A drone's elevator has a skin of 0.3 mm aluminium, rolled round its nose. Slots for the hinges cut that nose open, and up to 10 N m twists each half of the surface. We want a filling that makes a closed box of the skin behind the slots.

Measure from the hinge line, aft. Extended to that line, the skins' inner faces are 12 mm above and below it, and they close by 4.3° each toward the trailing edge, 158 mm back. The slots reach 11.5 mm behind the line. Your piece goes into two bays, 611 and 602 mm long between the fittings at their ends, and slides in from the open trailing edge. Weight behind the hinge makes the elevator tail-heavy, so keep it low. With two in each aircraft, that is 24 a year.

Twist is carried by shear round a closed tube, so the filling must join the upper skin to the lower over a good length. Foam glued to both faces does this, and also stops the thin sheet from buckling.

The section is a straight wedge from 12.5 to 87 mm behind the hinge line, 22 mm high in front and 10.8 mm at the rear. It begins 1 mm behind the slots, and so bridges them. The last 71 mm of the surface are left empty, since mass there hurts the balance most. Their skin has no foam to hold it, and can wrinkle in shear from about 6 N m; it springs back, and the box round the foam carries the 10 N m alone, with 14 MPa in the skin. With flat faces the wedge can be sawn from a block, without milling.

A length of 601 mm fits the shorter bay, and one piece then serves both. Eleven upright holes of 45 mm at a 50 mm pitch lighten it. They leave 21 mm of foam in front, 8.5 mm behind, 5 mm between holes and 28 mm at each end.

CAD program (build123d, mm):

```python
"""Inner elevator core."""

import math
from functools import cache
from build123d import *

FILM = 0.1  # adhesive between flat faces
SKIN = 0.3
TAIL_CROWN = 24
TAIL_NOSE = [(450, 8), 1, (110, 15), 1, (11, 134), 1, (110, 15), 1, (450, 8)]
TAIL_BACK = (650, 4.3)
ELEVATOR_HINGE = 285
ELEVATOR_CORE, CORE_HOLES = (12.5, 87), (56, 45, 50)  # behind the hinge line: the foam's edges, and its holes' line, size and pitch; over the foam, the skin buckles at over 18 N m
ELEVATOR_CORES = {"Outer": 348, "Inner": 601, "Middle": 272}  # lengths, between the ribs


def sin(a):
    return math.sin(math.radians(a))


def cos(a):
    return math.cos(math.radians(a))


def tan(a):
    return math.tan(math.radians(a))


def walk(start, heading, steps, inset=0.0):
    """The points of each flat (start, end) and each left-hand arc (start, middle, end) of a profile, inset toward the arcs' centres."""
    (u, v), out = start, []
    for step in steps:
        if isinstance(step, tuple):
            radius, angle = step
            centre = u - radius * sin(heading), v + radius * cos(heading)
            out.append([(centre[0] + (radius - inset) * sin(heading + a), centre[1] - (radius - inset) * cos(heading + a)) for a in (0, angle / 2, angle)])
            heading += angle
            u, v = centre[0] + radius * sin(heading), centre[1] - radius * cos(heading)
        else:
            out.append([(u + run * cos(heading) - inset * sin(heading), v + run * sin(heading) + inset * cos(heading)) for run in (0, step)])
            u, v = u + step * cos(heading), v + step * sin(heading)
    return out


def bore(place, d, depth):
    """A hole down the -z of a place, in a part."""
    with Locations(place):
        Cylinder(d / 2, depth, align=DOWN, mode=Mode.SUBTRACT)


def polygon(points, mode=Mode.ADD):
    """A polygon by its corners, in a sketch."""
    add(upward(Face(Wire.make_polygon(points))), mode=mode)


def upward(face):
    return face if face.normal_at().Z > 0 else -face


DOWN = (Align.CENTER, Align.CENTER, Align.MAX)
TAIL_WALK = walk((0, 0), 180, TAIL_NOSE)
TAIL_TOP = -TAIL_WALK[-1][-1][1] / 2
TAIL_SPAR_Y = TAIL_CROWN / 2 - TAIL_WALK[4][1][0]


def tail_z(y):
    radius, angle = TAIL_BACK
    return TAIL_TOP - radius * (1 - cos(angle)) - (y - TAIL_SPAR_Y - TAIL_CROWN / 2 - radius * sin(angle)) * tan(angle)


ELEVATOR_R = tail_z(ELEVATOR_HINGE) * cos(TAIL_BACK[1])


def elevator_core_section():
    """About the hinge line."""
    upper = [(y, round((ELEVATOR_R - SKIN - FILM) / cos(TAIL_BACK[1]) - y * tan(TAIL_BACK[1]), 2)) for y in ELEVATOR_CORE]
    return [(y, -z) for y, z in upper] + upper[::-1]


def elevator_core_holes(name):
    (y, d, pitch), length = CORE_HOLES, ELEVATOR_CORES[name]
    count = (length - d - 20) // pitch + 1
    return [Pos(length / 2 + (k - (count - 1) / 2) * pitch, y, ELEVATOR_R) for k in range(count)]


def elevator_core(name):
    """Bonded to both faces of the skin, it makes a torsion box of the elevator, and bridges the hinges' slots"""
    with BuildPart() as core:
        with BuildSketch(Plane.YZ):
            polygon(elevator_core_section())
        extrude(amount=ELEVATOR_CORES[name])
        for place in elevator_core_holes(name):
            bore(place, CORE_HOLES[1], 2 * ELEVATOR_R)
    return core.part


@cache
def make_inner_elevator_core():
    return elevator_core("Inner")


result = make_inner_elevator_core()
```
